Under the five legs of a shaft-digging machine hangs a stiffening ring of about 60 t, on five short posts. The ring comes off for the road. Needed: the plate on top of each post, by which it is bolted to its leg.

From the post's axis:
- Post: rectangular tube, 900 × 500 mm outside, wall 20 mm, welded on below.
- Leg: a pad of 1,000 × 740 mm and 50 mm thick, with M36 threads at ±350 mm along the leg and ±310 mm across it.
- Bolts go in from below, with heads 55 mm across flats.

Each post carries 120 kN of pull; allow twice that for uneven sharing. The place is under muddy water. Five a year.

At twice the even share each of the four bolts carries 60 kN, which is little for an M36. What matters is that the plate does not bend between the bolts and the post's wall.

The bolts lie 60 mm outside the post's long sides. Two of them make 7.2 kN m along a side. In a plate 1,000 mm long and 50 mm thick that is 17 MPa, so the joint stays closed. The same 60 mm leave about 28 mm between the bolt head's corner and the post, before the weld.

The outline is the pad's, 1,000 × 740 mm, so the edges line up at assembly. The S355 plate is torch-cut. The four 39 mm holes are made in a jig, because they must meet threads in another weldment. There is also a 200 mm hole in the middle.

The part in CadQuery (millimetres):

```python
"""Post flange."""

import cadquery as cq


def grid(xs, ys): return [(x, y) for x in xs for y in ys]


CLEAR = {3: 3.4, 8: 9, 16: 17.5, 20: 22, 24: 26, 36: 39}
FLANGE_T = 50
PAD_L = 1000
PAD_W = 740
POST_BOLTS = grid((-350, 350), (-310, 310))
HOSE_HOLE_D = 200


result = (
    cq.Workplane("XY")
    .rect(PAD_L, PAD_W)
    .pushPoints(POST_BOLTS)
    .circle(CLEAR[36] / 2)
    .pushPoints([(0, 0)])
    .circle(HOSE_HOLE_D / 2)
    .extrude(FLANGE_T)
)
```
